A depth camera looks out through a window in a robot's plastic skirt. The window is larger than the camera, and this piece closes the gap so that nobody sees or pokes inside. Distances are from the camera's axis and from its mounting face, forward.

- Camera: 90 x 25 mm with fully round ends, its front at 25 mm. Its view must stay clear.
- Window: 132 x 29 mm. The skirt's inner face is at 27 mm, and the skirt may sit up to 2 mm off in any direction.
- Two spacers end at 18 mm, with M4 threads 56 mm left and right of the axis.
- A charging socket begins 33.5 mm below the axis.
- It is fitted before the skirt.
- No load; 300 a year.

A flat plate on the two spacers does the job. At 2 mm thick its front lies at 20 mm, so the camera stands 5 mm proud and nothing enters its view. About 7 mm is left to the skirt, enough for button screw heads.

The outline is 148 x 44 mm. That overlaps the window by 8 mm at the ends and 7.5 mm above and below, so the edge stays hidden when the skirt sits 2 mm off. The lower edge is 22 mm below the axis, clear of the socket.

The opening follows the camera with 0.5 mm all round. Two M4 screws hold it, in 4.5 mm holes.

Flat ABS sheet, routed to shape, needs no tool of its own at 300 a year and matches a plastic skirt. It must not be laser cut: ABS melts at the edge and gives off toxic fumes, hydrogen cyanide among them.

CAD program (FreeCAD, mm):

```python
"""Camera bezel. Closes the skirt's window round the camera.

The origin is on the camera's axis; z points forward from the plate's back, which lies 18 mm ahead of the camera's mounting face. y points up.
"""

import FreeCAD as App
import Part
from FreeCAD import Vector

WINDOW_R = 4
CAMERA_W = 90
CAMERA_H = 25
BEZEL = (148, 44, 2)
BEZEL_SCREWS = 112
CLEARANCE = {3: 3.4, 4: 4.5, 5: 5.5, 6: 6.6}


def pair(pitch, y=0):
    return [(-pitch / 2, y), (pitch / 2, y)]


def slot(length, width, height):
    r = width / 2
    x = length / 2 - r
    outline = Part.Wire([
        Part.LineSegment(Vector(-x, -r, 0), Vector(x, -r, 0)).toShape(),
        Part.Arc(Vector(x, -r, 0), Vector(x + r, 0, 0), Vector(x, r, 0)).toShape(),
        Part.LineSegment(Vector(x, r, 0), Vector(-x, r, 0)).toShape(),
        Part.Arc(Vector(-x, r, 0), Vector(-x - r, 0, 0), Vector(-x, -r, 0)).toShape(),
    ])
    return Part.Face(outline).extrude(Vector(0, 0, height))


plate = Part.makeBox(*BEZEL, Vector(-BEZEL[0] / 2, -BEZEL[1] / 2, 0))
corners = [e for e in plate.Edges if abs(e.BoundBox.ZLength - BEZEL[2]) < 0.01]
plate = plate.makeFillet(WINDOW_R, corners)

plate = plate.cut(slot(CAMERA_W + 1, CAMERA_H + 1, BEZEL[2]))
for x, y in pair(BEZEL_SCREWS):
    plate = plate.cut(Part.makeCylinder(CLEARANCE[4] / 2, BEZEL[2], Vector(x, y, 0)))

result = plate
Part.show(result)
```
